- Front cover of a drone's camera head; holds the window and unscrews for service.
- Datum: tilt axis z = 0, forward along the lens.
- Rear half: 72.2 mm across at its shoulder, z = 17. From there a 69.5 mm spigot carries an O-ring of 1.5 mm cord at z = 19, then a male M69 x 0.75 thread up to z = 26.
- Window: glass, 49 x 2 mm.
- Camera: 30 mm across, front at z = 38.5, with its lens sunk 2 mm behind that. Its view needs 40° on every side of the lens axis.
- A cable coil round the camera reaches 29 mm from the axis.
- The head turns between yoke faces 37.5 mm either side of the axis.
- IP65, hose spray from ahead; low mass, as it upsets the tilt balance.
- 250 a year.

Every gram here sits ahead of the tilt axis, so the barrel's wall thins to 1 mm ahead of the thread. It curves from 72.2 mm at the seam to 62 mm at the front, z = 62, and leaves the cable coil free inside.

The clear opening is 45 mm. Its edge lies 24.5 mm ahead of the lens, which gives 42.6° from the lens's centre against the 40° asked. In front it flares to 52 mm.

The glass goes in from behind. A 49.2 mm seat, 0.5 mm deep, centres it, and it is bonded against the lip. Spray pushes it off that lip, so the bond must carry the load.

At the rear a 69.6 mm bore squeezes the O-ring, with a chamfered mouth to let it in. The M69 thread follows, and the seam closes flush.

All of it is round, so a lathe makes it. The outside is turned while the bar is still solid, because a 1 mm wall would chatter. Then it is bored and threaded in the same chucking, parted off, turned at the front and anodised.

CAD program (CadQuery, mm):

```python
"""Camera nose. A thin barrel that screws onto the body over an O-ring."""

from math import sqrt
import cadquery as cq

LEAD_IN = 0.5
CORD_GROOVE = 2
CAMERA_R, NOSE_R, NOSE_L, NOSE_ROUND, LENS_D, BEZEL_D, BEZEL_DEPTH = 36.5, 31, 62, 2.5, 45, 52, 1
BARREL_ARC = (NOSE_L ** 2 + (CAMERA_R - NOSE_R) ** 2) / (2 * (CAMERA_R - NOSE_R))
NOSE_T, NOSE_FACE_T, WINDOW_D, WINDOW_T, WINDOW_AT, WINDOW_PLAY = 1, 2, 49, 2, 58.5, 0.2
SEAM_AT = 17
NOSE_THREAD = 69
NOSE_CORE = 68.2
NOSE_THREAD_END = 28
NOSE_SEAT = 69.6
SPIGOT_LAND = 1
RELIEF_AT = SEAM_AT + 2 * SPIGOT_LAND + CORD_GROOVE


def barrel(z, wall=0):
    """The camera's radius that far ahead of the tilt axis, outside or within a wall."""
    return CAMERA_R - BARREL_ARC + sqrt((BARREL_ARC - wall) ** 2 - z ** 2)


NOSE_BEND_AT = sqrt((BARREL_ARC - NOSE_T) ** 2 - (BARREL_ARC - CAMERA_R + NOSE_CORE / 2) ** 2)  # where the wall has thinned to its size

seat, thread_r, core, window = NOSE_SEAT / 2, NOSE_THREAD / 2, NOSE_CORE / 2, (WINDOW_D + WINDOW_PLAY) / 2
face, ledge = NOSE_L - NOSE_FACE_T, WINDOW_AT + WINDOW_T

# the front edge's round, tangent to the barrel and to the front face
round_at = (NOSE_L - NOSE_ROUND) * BARREL_ARC / (BARREL_ARC - NOSE_ROUND)
round_r = barrel(NOSE_L - NOSE_ROUND, NOSE_ROUND)
outer_mid, inner_mid = (SEAM_AT + round_at) / 2, (face + NOSE_BEND_AT) / 2

nose = (
    cq.Workplane("XZ")
    .moveTo(barrel(SEAM_AT), SEAM_AT)
    .threePointArc((barrel(outer_mid), outer_mid), (barrel(round_at), round_at))
    .tangentArcPoint((round_r, NOSE_L), relative=False)
    .lineTo(BEZEL_D / 2, NOSE_L)
    .lineTo(LENS_D / 2, NOSE_L - BEZEL_DEPTH)
    .lineTo(LENS_D / 2, ledge)
    .lineTo(window, ledge)
    .lineTo(window, face)
    .lineTo(barrel(face, NOSE_T), face)
    .threePointArc((barrel(inner_mid, NOSE_T), inner_mid), (core, NOSE_BEND_AT))
    .lineTo(core, NOSE_THREAD_END)
    .lineTo(thread_r, NOSE_THREAD_END)
    .lineTo(thread_r, RELIEF_AT + LEAD_IN + seat - thread_r)
    .lineTo(seat, RELIEF_AT + LEAD_IN)
    .lineTo(seat, SEAM_AT + LEAD_IN)
    .lineTo(seat + LEAD_IN, SEAM_AT)
    .close()
    .revolve(360, (0, 0, 0), (0, 1, 0))
)

result = nose
```
